This rod joins an air piston to the magnet pack that it lifts, with up to 942 N of tension, 800 a year. Its shoulder rests on the pack at z 0, over an M5 thread 7.5 mm deep; at the top it enters a 10 mm seat in the piston that ends at z 33.3, with a shim of 0.5 mm nominal between them, and an M5 screw reaches 6.5 mm into it. A 10 mm bush starts at z 16.1 with a rod seal above it, and the rod slides 12 mm upward through both. It must be possible to hold it with a spanner, and it stands in a magnetic field.

A seal and a bush run on it, so the rod is turned and then ground to 9.97 mm. Stainless 303 turns well, doesn't rust under the seal and is hardly magnetic.

The length from shoulder to end is 32.8 mm, which leaves the 0.5 mm for the shim. Below the shoulder an M5 stud 7.3 mm long screws into the pack, just short of the thread's 7.5 mm. A relief of 3.8 mm lets the shoulder seat fully. It is the weakest section: 942 N on 11.3 mm² is 83 MPa.

Spanner flats 8 mm across are only 3.5 mm high. At the top of the stroke they end at z 15.5, 0.6 mm below the bush, so no edge enters it. The upper end is tapped M5, 9 mm deep, and its rim has a 0.5 mm chamfer to pass the seal.

CAD program (build123d, mm):

```python
"""Rod."""

from collections import namedtuple
from math import radians, tan
from build123d import *

Thread = namedtuple("Thread", "d pitch drill clear head")
M5 = Thread(5, 0.8, 4.2, 5.5, 11.2)
DRILL_POINT = 0.5 / tan(radians(59))  # length of a 118 degree point for each mm of diameter
MOUTH = 0.3  # lead-in of holes and seats
EDGE = 0.2  # lead-in of the tapped hole
POLE_H = 6.5
VEE_PITCH, TIP_W = 8, 1
AIR_GAP = 0.5  # along z, between the flanks of the magnet pack's steel teeth and those of the vee grooves in the fixed poles under it; 0.4 to 0.6 works, and the shim on the rod sets it within 0.05
VEE_DEPTH = (VEE_PITCH - TIP_W) / 2
PACK_Z = POLE_H - VEE_DEPTH + TIP_W / 2 + AIR_GAP
MAGNET_H = 12
PLATE_H = VEE_DEPTH + MAGNET_H
CARRIER_H = 7.5
CARRIER_Z = PACK_Z + PLATE_H
FLOOR_Z = 54
ROD_SIZE = 10
LAND_H = 0.8
PISTON_Z = FLOOR_Z + LAND_H
ROD_SEAT_DEPTH = 5.5
SHIM_T = 0.5
ROD_Z = CARRIER_Z + CARRIER_H
ROD_D, ROD_L, ROD_EDGE = ROD_SIZE - 0.03, PISTON_Z + ROD_SEAT_DEPTH - SHIM_T - ROD_Z, 0.5
STUD_L, RELIEF_D, RELIEF_W = 7.3, 3.8, 1.3
FLATS_AF, FLATS_L, ROD_TAPPED, ROD_DRILLED = 8, 3.5, 9, 10.5
DOWN = (Align.CENTER, Align.CENTER, Align.MAX)
UP = (Align.CENTER, Align.CENTER, Align.MIN)


def hole(d, depth, point=False, mouth=0.0):
    """A hole at each current place, with the drill's point and a 45 degree lead-in if asked."""
    Cylinder(d / 2, depth, align=DOWN, mode=Mode.SUBTRACT)
    if point:
        with Locations((0, 0, -depth)):
            Cone(0, d / 2, d * DRILL_POINT, align=DOWN, mode=Mode.SUBTRACT)
    if mouth:
        Cone(d / 2, d / 2 + mouth, mouth, align=DOWN, mode=Mode.SUBTRACT)


def tapped(thread, depth, drilled, point=True, mouth=MOUTH):
    hole(thread.drill, drilled, point)
    hole(thread.d, depth, mouth=mouth)


def groove(inner_d, outer_d, z, width):
    """Cuts a ring about the axis, from z upward."""
    with BuildSketch(Plane.XY.offset(z)) as ring:
        Circle(outer_d / 2)
        Circle(inner_d / 2, mode=Mode.SUBTRACT)
    extrude(ring.sketch, amount=width, mode=Mode.SUBTRACT)


def rim(part, d, z):
    """The round edge of this diameter at this height."""
    return part.edges().filter_by(GeomType.CIRCLE).filter_by(lambda e: abs(2 * e.radius - d) < 1e-3 and abs(e.arc_center.Z - z) < 1e-3)


with BuildPart() as rod:
    Cylinder(ROD_D / 2, ROD_L, align=UP)
    Cylinder(M5.d / 2, STUD_L, align=DOWN)
    chamfer(rim(rod, ROD_D, ROD_L) + rim(rod, M5.d, -STUD_L), ROD_EDGE)
    groove(RELIEF_D, ROD_SIZE, -RELIEF_W, RELIEF_W)
    # Spanner flats, which stay below the bush over the whole stroke
    with GridLocations(FLATS_AF + ROD_SIZE, 0, 2, 1):
        Box(ROD_SIZE, ROD_SIZE, FLATS_L, align=UP, mode=Mode.SUBTRACT)
    with Locations((0, 0, ROD_L)):
        tapped(M5, ROD_TAPPED, ROD_DRILLED, mouth=EDGE)

result = rod.part
```
